Needed: the pin on which each end of a pool robot's brush roller turns. One design serves both ends, 40,000 pieces a year.

Take the outer face of the roller's plastic end plug as zero, and measure outward. The plug is 22 mm deep and is moulded round the pin. At one end a toothed pulley sits from 5 to 13.7 mm, with a bore for an 8 mm shaft that has a flat 3 mm from its axis. It drives the roller with 0.6 N m at most, at 200 rpm, by a belt of 11.5 mm pitch radius. The plain bush has a 6.04 mm bore; its flange starts at 14 mm, and its socket ends at 19.8 mm. The other end has no pulley and floats by 2 mm each way. The pins run in chlorinated, gritty water without grease.

Gritty chlorinated water on a running surface calls for 316 stainless steel, and a stepped round pin is a turning job. The body is 8 mm across and the journal 5.94 mm, which gives 0.1 mm of play in the bush.

The pin is 35.8 mm long. Its first 18 mm lie in the plug and are knurled there, so that the plastic grips it against turning and pulling. The shoulder comes at 11.9 mm from the plug's face, 2.1 mm short of the bush's flange. That leaves the free end its float.

A flat 3 mm from the axis starts at 5 mm, where the pulley begins, and carries the torque. It leaves the journal round, because the journal's radius is only 2.97 mm.

The belt pulls with 0.6 / 0.0115 = 52 N. About 4 mm from the bush's middle, that bends the journal's root with roughly 10 MPa. Chamfers of 0.5 mm lead pulley and bush on.

The model, in FreeCAD:

```python
"""Roller pin. Knurled where the plug is moulded round it; the knurl is not drawn.

z = 0 is the pin's inner end, 18 mm inside the plug's outer face, and z runs outward.
PIN_FROM, PIN_SHOULDER, PIN_END and PIN_FLAT_AT are measured from the middle of the roller's length.
"""

import FreeCAD as App
import Part
from FreeCAD import Vector

RUNNING = 0.06
EASE = 0.5
PIN_D, PIN_FROM, PIN_SHOULDER, PIN_END, PIN_FLAT_AT, PIN_FLAT, PIN_JOURNAL = 8, 175.5, 205.4, 211.3, 198.5, 3, 6


def turned(*corners):
    """A section (r, z), revolved about z."""
    points = [Vector(u, 0, z) for u, z in corners]
    section = Part.Face(Part.makePolygon(points + points[:1]))
    return section.revolve(Vector(0, 0, 0), Vector(0, 0, 1), 360)


def block(x0, x1, y0, y1, z0, z1):
    return Part.makeBox(x1 - x0, y1 - y0, z1 - z0, Vector(x0, y0, z0))


r, journal, shoulder, end = PIN_D / 2, (PIN_JOURNAL - RUNNING) / 2, PIN_SHOULDER - PIN_FROM, PIN_END - PIN_FROM
pin = turned((0, 0), (r, 0), (r, shoulder - EASE), (r - EASE, shoulder), (journal, shoulder), (journal, end - EASE), (journal - EASE, end), (0, end))
pin = pin.cut(block(PIN_FLAT, 9, -9, 9, PIN_FLAT_AT - PIN_FROM, end))

result = pin
Part.show(result)
```
